A glass pH electrode is topped up through a 3.5 mm hole in its side, which must be closed for storage and opened by gloved fingers, without the closure ever dropping into the sample. The shaft is 12 mm across with a 1 mm wall, and the hole's centre lies 13 mm below the underside of a 16 mm cap. The electrode hangs by that cap in a holder: a 16.3 mm pocket with a ledge round a 12.4 mm hole, open at the front by a slot 12.4 mm wide (10.4 mm through the ledge), with its front face 7.5 mm from the axis. Up to 1.5 mm may be taken up between cap and ledge. The part meets potassium chloride solution and ethanol; 3,000 a year.

To stay with the electrode, the closure is tethered: ring, strap and plug are one soft TPE moulding.

The ring sits under the cap. It is 1 mm thick and 15.6 mm across, so it fits the pocket and the cap rests on it. Its bore is 11.4 mm, 0.6 mm under the shaft, and it grips without glue.

The plug is 4.1 mm in a 3.5 mm hole and 2 mm long, enough to pass the 1 mm wall. A 7 mm head covers the hole's edge and gives the fingers something to pull.

The strap is 2.5 mm wide and 0.8 mm thick. It leaves through the holder's slot and loops out to 13 mm from the axis before it returns to the head. The loop clears the holder's front and gives the spare length to pull the plug out and swing it aside. The mould parts along the strap's middle, and a slide forms the ring's bore.

The model, in build123d:

```python
"""Fill plug. A ring round the shaft, a looped strap and the plug."""

from build123d import *

SHAFT_D = 12
FILL_Z = -13
FILL_D = 3.5
RING_T = 1
SQUEEZE = 0.3  # of the ring and the plug on the glass, per side


def rounded(points):
    """A face through corners (x, y) or (x, y, radius)."""
    with BuildSketch() as face:
        Polygon(*[p[:2] for p in points], align=None)
        for x, y, radius in (p for p in points if len(p) == 3):
            fillet(face.vertices().sort_by_distance((x, y, 0))[0], radius)
    return face.sketch


def turned(points):
    """A solid of revolution about z through corners (r, z) or (r, z, radius)."""
    with BuildPart() as solid:
        with BuildSketch(Plane.XZ):
            add(rounded(points))
        revolve(axis=Axis.Z)
    return solid.part


r = SHAFT_D / 2
with BuildPart() as plug:
    add(turned([(r - SQUEEZE, -RING_T), (7.8, -RING_T), (7.8, 0), (r - SQUEEZE, 0)]))
    with BuildSketch(Plane.XZ):
        add(rounded([(7, -0.1), (13, -0.1, 3.7), (13, -7.9, 3.7), (r + 2, -7.9, 0.4), (r + 2, FILL_Z + 2), (r + 1.2, FILL_Z + 2),
                     (r + 1.2, -7.1, 1.2), (12.2, -7.1, 2.9), (12.2, -0.9, 2.9), (7, -0.9)]))
    extrude(amount=1.25, both=True)
    with Locations(Location((0, 0, FILL_Z), (0, 90, 0))):
        add(turned([(0, r - 2), (FILL_D / 2 + SQUEEZE, r - 2, 0.5), (FILL_D / 2 + SQUEEZE, r), (3.5, r), (3.5, r + 2.5, 1), (0, r + 2.5)]))

result = plug.part
```
